Lower shell of a robot's electric vacuum gripper. Its floor carries the works. X and Y are from the tool's axis.
- Above: a cover, 100 × 100 mm, corner 9, seating on its outermost 1 mm with a gasket inside that.
- Below, 47 mm lower: a port plate, 76 × 97 mm, corner 8, bedded in a film of sealant. Four M4 at (±29, ±39) clamp all three.
- M5 threads, 4 mm long: valves (15, ±34), barbs (0, ±34), sensors (-15, ±34), silencer (29.5, -31).
- Pump: two M3 at (-14, ±24).
- Circuit board: M3 at (8, ±22) and (29, 0), 4 mm above the floor.
- Pump exhaust arrives from the plate at (34, -12) through a 3 mm way, and must leave sideways without entering the room.
- The room breathes through a 3 mm hole at (-29, 29), under a 9 mm vent mesh glued to the floor.
- -0.8 bar in the channels below; IP54; light.
- 5,000 a year.

The shell widens from the plate's 76 × 97 mm to the cover's 100 × 100, so a core draws straight out of its rim. That suits die casting in A380, with the rim faced afterwards for the gasket.

Walls are 2.5 mm, measured level, to save weight at the end of the arm; where the X sides lean most, that leaves a thickness of about 2.2 mm. At the rim, 1 mm seats the cover and the rest meets the gasket. The shell is hollow, so the M4 screws get only 0.8 Nm, about 1 kN each.

The floor is 5 mm thick. It holds the 4 mm M5 threads and also closes the plate's vacuum channels, with the sealant between. Within it runs the exhaust: a 3 mm hole from below meets a slot, 6 × 2 mm, that leaves at the side. With 1.5 mm of metal above the slot, used air never enters the room.

Three bosses lift the board 4 mm. Fine grooves run down the flat sides near the corners.

CAD program (build123d, mm):

```python
"""Gripper body. z = 0 is the robot's tool face, 35 mm above the rim."""

from build123d import *

CLEARANCE = {3: 3.4, 4: 4.5, 6: 6.6}
DRAFT = 1
COVER_LOW = -35
BODY_LOW = -82
GRIPPER_WALL = 2.5
GRIPPER_FLOOR = 5
BODY_ROWS = [(BODY_LOW, 76, 97, 8), (-73, 77, 97.6, 8), (-63.5, 82, 98.2, 8), (-54, 92, 98.8, 8), (-44.5, 98, 99.4, 8.5), (COVER_LOW, 100, 100, 9)]
GRIPPER_SCREWS = [(x * 29, y * 39) for x in (1, -1) for y in (1, -1)]
GRIPPER_PORTS = [(0, 0), (0, 34), (0, -34), (24, 20), (24, -20), (-24, 20), (-24, -20)]
BODY_SEAM_X = 29
BODY_SEAM = 0.6
EXHAUST_Y = -12
EXHAUST = (6, 2)
EXHAUST_Z = BODY_LOW + GRIPPER_FLOOR / 2  # the slot lies within the floor, and has no way into the room above it
EXHAUST_WAY, EXHAUST_BORE, EXHAUST_DEPTH = [(29.5, -31), (34, -26), (34, EXHAUST_Y)], 3, 6  # from the silencer through the port plate to the slot
VENT_AT = (-29, 29)
VENT_HOLE = 3
SIDES = {"A": 1, "B": -1}  # the two vacuum channels; each has its own pump head, check valve, release valve and sensor
VALVES, BARBS, GAUGES = ([(x, side * GRIPPER_PORTS[1][1]) for side in SIDES.values()] for x in (15, 0, -15))
PUMP_SCREWS = [(-14, 24), (-14, -24)]
GRIPPER_BOSS = 4
GRIPPER_BOSSES = [(8, 22), (8, -22), (29, 0)]


def half_section(points):
    """The closed outline through points (radius, z), to revolve about z."""
    with BuildSketch(Plane.XZ) as section:
        with BuildLine():
            Polyline(*points, close=True)
        make_face()
    return section.sketch


def band(inner, outer, low, high):
    return [(inner, low), (outer, low), (outer, high), (inner, high)]


def ring(inner, outer, low, high):
    with BuildPart() as piece:
        revolve(half_section(band(inner, outer, low, high)))
    return piece.part


def gripper_loft(rows, inset=0, drop=0):
    with BuildPart() as body:
        for k, (z, long, wide, corner) in enumerate(rows):
            with BuildSketch(Plane.XY.offset(z - drop * k / (len(rows) - 1))):
                RectangleRounded(long - 2 * inset, wide - 2 * inset, corner - inset)
        loft()
    return body.part


def gripper_body_skin():
    """A fine seam runs down each flat side, next to each corner."""
    (low, _, narrow, _), (high, _, wide, _) = BODY_ROWS[0], BODY_ROWS[-1]
    with BuildPart() as skin:
        add(gripper_loft(BODY_ROWS))
        for side in (1, -1):
            lean = Vector(0, side * (wide - narrow) / 2, high - low)
            with BuildSketch(Plane.XY.offset(low)), Locations([(x, side * narrow / 2) for x in (BODY_SEAM_X, -BODY_SEAM_X)]):
                RegularPolygon(BODY_SEAM, 4)
            extrude(amount=lean.length, dir=lean, mode=Mode.SUBTRACT)
    return skin.part


def gripper_body_room():
    with BuildPart() as room:
        add(gripper_loft(BODY_ROWS, GRIPPER_WALL))
        split(bisect_by=Plane.XY.offset(BODY_LOW + GRIPPER_FLOOR))
        fillet(room.faces().sort_by(Axis.Z)[0].edges(), 1)
        with BuildSketch(Plane.XY.offset(BODY_LOW + GRIPPER_FLOOR)), Locations(GRIPPER_BOSSES):
            Circle(3.5)
        extrude(amount=GRIPPER_BOSS, taper=4 * DRAFT, mode=Mode.SUBTRACT)
    return room.part


with BuildPart() as piece:
    add(gripper_body_skin())
    add(gripper_body_room(), mode=Mode.SUBTRACT)
    with BuildSketch(Plane.XY.offset(BODY_LOW)):
        with Locations(GRIPPER_SCREWS):
            Circle(CLEARANCE[4] / 2)
        with Locations(*VALVES, *BARBS, *GAUGES, EXHAUST_WAY[0]):
            Circle(2.5)
        with Locations(VENT_AT):
            Circle(VENT_HOLE / 2)
        with Locations(*PUMP_SCREWS, *GRIPPER_BOSSES):
            Circle(1.5)
    extrude(amount=GRIPPER_FLOOR + GRIPPER_BOSS, mode=Mode.SUBTRACT)
    with BuildSketch(Plane.YZ.offset(BODY_ROWS[0][1] / 2)), Locations((EXHAUST_Y, EXHAUST_Z)):
        SlotOverall(*EXHAUST)
    extrude(amount=EXHAUST_DEPTH, both=True, mode=Mode.SUBTRACT)
    with Locations(EXHAUST_WAY[-1]):
        add(ring(0, EXHAUST_BORE / 2, BODY_LOW, EXHAUST_Z), mode=Mode.SUBTRACT)

result = piece.part
```
